Four feet of a bench machine stand on welded steel decks that are out by up to 0.7 mm. Each foot is therefore set 1 mm high, and the gap is filled at assembly. Design the leaf for the nominal 1 mm gap. One pattern should do for all four places.

Three of the feet are 10 mm deep and at least 54 mm wide. The fourth is 50 mm wide and 30 mm deep. Two M5 screws come up through deck and leaf into each foot, 17 mm either side of a common middle and halfway along its depth. Take 3 kN a screw. The feet are aluminium and the decks are painted. That makes 800 leaves a year.

The smallest foot in each direction sets the outline: 50 mm wide from one, 10 mm deep from the others. A leaf of 50 x 10 x 1 mm then fits under all four without sticking out. The deep foot rests only on its middle 10 mm, which is the price of having one pattern.

Two 5.5 mm holes, 34 mm apart, pass the screws. I keep them closed instead of open slots, so the leaf can't creep out. About 450 mm² is left to carry 6 kN, or 13 MPa, which is little for 304.

Stainless sheet needs no coat, and a coat would spoil a thickness that matters. The leaf is laser-cut and then tumbled, because a burr would hold the foot up. The corners are rounded by 1 mm.

One thickness doesn't fill every gap. With decks out by 0.7 mm the gap runs from 0.3 to 1.7 mm, so a 1 mm leaf alone would be up to 0.7 mm too thick or too thin. I therefore have the same outline made in 0.1, 0.2 and 0.5 mm sheet too; with the 1 mm leaf, these make up any gap in that range to within 0.05 mm. The thinnest pack is 0.2 + 0.1 mm and the thickest 1 + 0.5 + 0.2 mm. None needs more than three leaves, so 800 packs a year take at most 2400.

The 0.5 mm leaf is cut and tumbled like the 1 mm one. Tumbling would bend the 0.1 and 0.2 mm leaves, so those are etched, which leaves no burr.

The model, in FreeCAD:

```python
"""Deck shim. Takes up the error of the welded decks. A foot is set in place, the gap under it is gauged, and a pack of 0.3 to 1.7 is made up to that within 0.05. This is the pack's 1 mm leaf."""

import FreeCAD as App
import Part
from FreeCAD import Vector

CLEAR = {3: 3.4, 4: 4.5, 5: 5.5, 6: 6.6, 8: 9}
STAND_W = 50
STAND_PITCH = 17
SUPPORT_T = 10
SHIM_T = 1  # the same outline is also made in 0.1, 0.2 and 0.5 sheet

shim = Part.makeBox(STAND_W, SUPPORT_T, SHIM_T, Vector(-STAND_W / 2, -SUPPORT_T / 2, 0))
corners = [e for e in shim.Edges if abs(e.CenterOfMass.z - SHIM_T / 2) < 1e-6]
shim = shim.makeFillet(1, corners)

for x in (-STAND_PITCH, STAND_PITCH):
    shim = shim.cut(Part.makeCylinder(CLEAR[5] / 2, SHIM_T, Vector(x, 0, 0)))

result = shim
Part.show(result)
```
